- Surrounds the wide camera's lens on a rover's front panel: fills the gap round the barrel, and shields the glass's edge from dust and knocks.
- Datum: the panel's outer face, on the lens axis.
- Panel: a recess 21 mm across and 1.8 mm deep.
- Barrel: 18 mm across, ending 0.4 mm below the datum. On it sits a glass dome, 16.4 mm across at its foot and 2.6 mm high.
- The camera sees 139°; keep the view clear.
- Terminal boards start 16.4 mm above and below the axis.
- Sun, dust, vacuum, 40 g at launch. Two a year.

View and protection pull against each other: a high ring guards the glass but cuts the picture. I let the ring stand 1.5 mm out of the panel. The dome's top is then 0.7 mm higher, while its edge sits inside.

From the bore the inside opens as a cone, from 18.4 mm at the barrel's end to 23.5 mm at the mouth. A ray at 69.5°, half the camera's field, clears the mouth if it leaves the glass up to 7.5 mm from the axis. Rays from the outermost rim of the dome would be cut, so a test picture should confirm the corners.

The spigot is 20.9 mm across and as deep as the recess, with 0.05 mm all round for adhesive. The 26 mm collar covers the joint by 2.5 mm and ends 3.4 mm from the boards. The bore leaves 0.2 mm round the barrel, so the ring never pushes on the camera.

Every surface is round, so it is turned from 6061 bar and parted off in one chucking, then anodised black against reflections.

CAD program (CadQuery, mm):

```python
"""Lens ring."""

import cadquery as cq

PANEL_T = 1.8
LENS_SET_BACK = 0.4
HOOD_D, HOOD_H, HOOD_MOUTH, HOOD_SPIGOT, HOOD_BORE = 26, 1.5, 23.5, 21, 18.4
HOOD_PROFILE = [(HOOD_BORE / 2, -PANEL_T), (HOOD_SPIGOT / 2 - 0.35, -PANEL_T), (HOOD_SPIGOT / 2 - 0.05, 0.3 - PANEL_T), (HOOD_SPIGOT / 2 - 0.05, 0), (HOOD_D / 2, 0),
                (HOOD_D / 2, HOOD_H - 0.4), (HOOD_D / 2 - 0.4, HOOD_H), (HOOD_MOUTH / 2, HOOD_H), (HOOD_BORE / 2, -LENS_SET_BACK)]

ring = cq.Workplane("XZ").polyline(HOOD_PROFILE).close().revolve(360, (0, 0, 0), (0, 1, 0))

result = ring
```
